- Closes the open ends of the two seat rails of a folding wheelchair, so that the cut edge can't catch clothes or fingers.
- The rail is a steel tube, 22 mm outside and 17 mm inside, cut square. Datum: the cut end.
- The first 15 mm of the bore is free.
- Outside, the plug may stand out 5 mm at most and be no wider than the tube.
- Pushed in by hand or with a light tap; must not work out in use. It carries no load.
- Wiped with disinfectant.
- Four per chair, 40,000 a year.

A plug that goes in by hand and stays has to be springy, so I injection mould it in TPE. At 40,000 a year a mould pays.

The head is 22 mm across, flush with the tube, and 2.5 mm thick. Its rim is bevelled, so nothing catches on it.

The shank is 12 mm long and just fills the 17 mm bore. Two rings stand 0.4 mm proud of it. Each has a gentle slope on the leading side and a steep one toward the head, so the plug slides in easily and resists coming out.

The shank is hollow from its inner end, with a wall of about 2 mm. That lets the rings give as they enter, and keeps the wall close to the head's thickness, so the moulding cools evenly.

The model, in CadQuery:

```python
"""Tube plug."""

import cadquery as cq

TUBE = 22
R = TUBE / 2
FIT = 0.02
BRACE_WALL = 2.5

wall = BRACE_WALL

r = R - wall + FIT
barbs = [point for z in (-4, -8) for point in ((r, z + 0.5), (r + 0.4, z), (r, z - 2))]

result = (
    cq.Workplane("XZ")
    .polyline([(0, 2.5), (R - 2, 2.5), (R, 1), (R, 0), (r, 0), *barbs, (r - 0.6, -12), (r - 2, -12), (r - 2.2, 0), (0, 0)])
    .close()
    .revolve(360, (0, 0), (0, 1))
)
```
